- The pivot barrel of a harvester's roller arm; the arm's plates are welded round it.
- It turns through 53° on a fixed 50 mm pin between two frame plates 183 mm apart.
- Bushes available: bronze, 50 mm bore, 58 mm outside, 44 mm long, with a 3 mm flange. Allow 0.5 mm of play at each end.
- Datum: the hub's front end. Plates with 80.4 mm holes sit at 4.5 to 19.5, 108.5 to 116.5, 124.5 to 134.5 and 161 to 171 mm. The arm's inner web, 8 mm thick, is welded along the hub's outside from 19.5 to 108.5 mm, about 150° round from the grease nipple.
- Worst load: about 110 kN radial at the front bush, as the roller works far in front of the pin.
- Dirt, water, irregular greasing from one M8 × 1 nipple.
- 400 a year.

Two flanges and two gaps take 7 of the 183 mm, so the hub is 176 mm long. The load sits at the ends, and so do the bushes, as far apart as they can be. At the front one, 110,000 / (50 × 44) = 50 MPa. That is high for bronze, and the reason why the bushes are separate and can be pressed out.

I turn the hub from S355 hollow bar, 80 mm outside, which welds well to the plates. The wall over each seat is 11 mm thick. Welding distorts it, so both 58 mm seats are bored in line afterwards. They are 46 mm deep, 2 mm more than the bush, and have a 1 mm lead-in.

Between them the bore is 57 mm. That leaves a grease chamber round the pin which feeds both bushes from one hole at mid-length, clear of the plates round the hub. The web does run past mid-length, so the hub is turned before welding until the hole lies about 150° round from it.

The model, in build123d:

```python
"""Arm hub."""

import math
from build123d import *

LEAD_IN, LAND = 1, 0.5
ARM_PIN = 50
KNIFE_PIN = 40
SMALL_PIN = 30
BUSHES = {ARM_PIN: (58, 74, 44), KNIFE_PIN: (48, 66, 36), SMALL_PIN: (36, 44, 26)}  # seat, flange, length
FLANGE, END_PLAY = 3, 0.5
THRUST = FLANGE + END_PLAY
GREASE = (8, 1)
FRONT_T = 20
BACK_Y = 203
ARM_HUB_D = 80
ARM_HUB_L = BACK_Y - FRONT_T - 2 * THRUST


def rounded_edges(points, closed=True):
    """Lines and arcs through corners (x, y) or (x, y, radius)."""
    at, ends = [Vector(*p[:2]) for p in points], []
    for k, p in enumerate(points):
        if len(p) < 3 or not p[2] or (not closed and k in (0, len(points) - 1)):
            ends.append([at[k]])
            continue
        a, b = (at[k - 1] - at[k]).normalized(), (at[(k + 1) % len(at)] - at[k]).normalized()
        half = math.acos(a.dot(b)) / 2
        ends.append([at[k] + a * p[2] / math.tan(half), at[k] + (a + b).normalized() * p[2] * (1 / math.sin(half) - 1), at[k] + b * p[2] / math.tan(half)])
    edges = []
    for k, end in enumerate(ends):
        if len(end) == 3:
            edges.append(Edge.make_three_point_arc(*end))
        if closed or k < len(ends) - 1:
            edges.append(Edge.make_line(end[-1], ends[(k + 1) % len(ends)][0]))
    return edges


def facing_up(face):
    return face if face.normal_at().Z > 0 else -face


def outline(points):
    return facing_up(Face(Wire(rounded_edges(points))))


def rod(d, a, b, mode=Mode.ADD):
    add(Solid.make_cylinder(d / 2, math.dist(a, b), Plane(a, z_dir=Vector(b) - Vector(a))), mode=mode)


def bore(d, a, b):
    rod(d, a, b, Mode.SUBTRACT)


def half_section(points):
    """A turned piece's half section (radius, z), standing on the z axis."""
    return Plane.XZ.location * outline(points)


def bush_seats(pin, length):
    """The hollow of a long hub: a seat at each end, and a land between them."""
    r, depth = BUSHES[pin][0] / 2, BUSHES[pin][2] + 2
    half = [(0, 0), (r + LEAD_IN, 0), (r, LEAD_IN), (r, depth), (r - LAND, depth)]
    return half_section(half + [(x, length - z) for x, z in half[::-1]])


length = ARM_HUB_L

with BuildPart() as hub:
    Cylinder(ARM_HUB_D / 2, length, align=(Align.CENTER, Align.CENTER, Align.MIN))
    chamfer(hub.edges().filter_by(GeomType.CIRCLE), LEAD_IN)
    revolve(bush_seats(ARM_PIN, length), Axis.Z, mode=Mode.SUBTRACT)
    bore(GREASE[0], (0, 0, length / 2), (ARM_HUB_D, 0, length / 2))

result = hub.part
```
